Air tubes and sensor wires, a bundle 4.5 mm thick, pass down the middle of a reducer whose hollow input shaft spins at up to 1,670 rpm. They must never touch it. Design the liner that protects them.

It belongs to the arm's link, which swings slowly above the reducer. Depths are measured down from the link's inner roof:

- 0 to 7 mm: the link's bore, 13 mm. The liner is fixed here, before the link goes on, and can't be reached later.
- 7.5 to 62.5 mm: the spinning bore, 14 mm.
- 62.5 to 64.3 mm: a recess 27 mm wide, which spins too. Its screws' heads leave 14.8 mm free.
- 66 mm: a floor that doesn't spin. The bundle is held below it, and comes up through a 12 mm hole, 5 mm off the liner's axis.

Above the roof there are 6 mm up to a cover, and the bundle bends sharply over the liner's mouth. Nothing may shed particles. 600 a year.

The liner has to be thin, straight and smooth, and must hold without a screw. I turn it from stainless 303, which stays stiff with a 0.9 mm wall and needs no coating.

The outside is 12.8 mm, which leaves 0.6 mm all round in the 14 mm spinning bore. The inside is 11 mm, so the 4.5 mm bundle lies loose. It reaches 65 mm down, which is 0.7 mm past the recess and 1 mm above the floor. The recess and its screws' heads spin too: a 64 mm liner would end 0.3 mm short of the recess's end, and a bundle pulled aside could touch it there.

Only the top 3.5 mm is 13.05 mm across and grips the link's 13 mm bore. The rest slides through freely, and a short cone leads into the press fit. A 16 mm rim, 1 mm thick, stops the liner at the right depth and can't fall through.

The mouth is chamfered through the full height of the rim, because the bundle bends there.

The lower mouth turns with the link round the bundle, and a sharp inner edge there could scrape particles off the tubes. That edge is rounded to 0.5 mm and polished, and so are the two edges that the chamfer leaves at the top.

The model, in OpenSCAD:

```openscad
// Shoulder cable tube. Lines the reducer's spinning bore; its rim's underside lies on z = 0.

$fn = 96;

SHOULDER_TUBE_SEAT = 13;
CABLE_BORE = 11;
SHOULDER_TUBE_L = 65;  // past the spinning recess, and 1 above the floor
SHOULDER_TUBE_RIM = [16, 1];  // diameter, thickness
SHOULDER_TUBE_GRIP = 3.5;
TURNED_PRESS = 0.05;
MOUTH_R = 0.5;  // on the edges that the bundle rubs on, which are polished

rim_d = SHOULDER_TUBE_RIM[0];
rim_t = SHOULDER_TUBE_RIM[1];
tube_r = SHOULDER_TUBE_SEAT / 2 - 0.1;
grip_r = (SHOULDER_TUBE_SEAT + TURNED_PRESS) / 2;
bore_r = CABLE_BORE / 2;
ease = MOUTH_R * tan(22.5);  // from a chamfer's edge to where its rounding ends

// An edge rounded about [r, z], from one angle to another
function rounded(r, z, start, end) = [
    for (k = [0:6])
        let (a = start + (end - start) * k / 6)
            [r + MOUTH_R * cos(a), z + MOUTH_R * sin(a)]
];

module tube() {
    rotate_extrude()
        polygon([
            // Lower mouth
            each rounded(bore_r + MOUTH_R, MOUTH_R - SHOULDER_TUBE_L, 180, 270),
            [tube_r, -SHOULDER_TUBE_L],
            // Cone up to the press fit
            [tube_r, -SHOULDER_TUBE_GRIP - 1],
            [grip_r, -SHOULDER_TUBE_GRIP],
            [grip_r, 0],
            // Rim
            [rim_d / 2, 0],
            [rim_d / 2, rim_t],
            // Chamfers the mouth of the bore, and rounds both edges
            each rounded(bore_r + rim_t + ease, rim_t - MOUTH_R, 90, 135),
            each rounded(bore_r + MOUTH_R, -ease, 135, 180),
        ]);
}

tube();
```
